On each long side of the cart the skirt panel turns inward at the top and forms a ledge. Something has to hold that ledge up, because sooner or later somebody puts a boot on it: 1 kN in the middle.

Measure from the cart's middle plane. The panel's inner face is at 747 mm and the conveyor's frame begins at 700 mm. The ledge's underside is 757 mm above the floor. At each end stands a frame post, with 1,220 mm clear between the two. The ledge has three holes for M6 screws, at the middle and 400 mm either side of it, all 735 mm out. The panel must come off from outside, with no nuts to hold. 40 a year.

A boot of 1 kN in the middle of 1,220 mm makes 305 N m. Square tube of 40 x 40 x 6 mm takes that with under 50 MPa, even at the middle screw hole, and sags little more than 1 mm, so the panel isn't dented.

The tube lies against the panel's inner face and reaches in to 707 mm, which leaves 7 mm to the conveyor's frame. It is sawn to the clear 1,220 mm and welded between the posts with its top at 757 mm, right under the ledge.

The 6 mm wall is there for the screws: three M6 threads in the upper wall replace nuts that nobody could reach. They sit 8 mm outward of the tube's middle, to meet the panel's holes at 735 mm, and are tapped after welding. S235 is enough and welds easily.

The model, in CadQuery:

```python
"""Ledge rail, lying along x. The origin is the tube's middle, 727 mm from the cart's middle plane and 737 mm above the floor; -y faces outward and +z up."""

import cadquery as cq

WIDTH = 1500
SKIN = 3
BAY_LENGTH = 1220
LEDGE_SCREW_X, LEDGE_SCREWS = 735, [-400, 0, 400]
TUBE, TUBE_T, TUBE_R = 40, 6, 8
INNER_X = WIDTH / 2 - SKIN
TUBE_X = INNER_X - TUBE / 2

LEDGE_HOLES = [(x, TUBE_X - LEDGE_SCREW_X) for x in LEDGE_SCREWS]
length = BAY_LENGTH
side = TUBE
wall = TUBE_T
r = TUBE_R

bore = (
    cq.Workplane("XY")
    .box(length, side - 2 * wall, side - 2 * wall)
    .edges("|X")
    .fillet(r - wall)
)

result = (
    cq.Workplane("XY")
    .box(length, side, side)
    .edges("|X")
    .fillet(r)
    .cut(bore)
    .copyWorkplane(cq.Workplane("XY", origin=(0, 0, side / 2)))
    .pushPoints(LEDGE_HOLES)
    .hole(6, wall + 1)
)
```
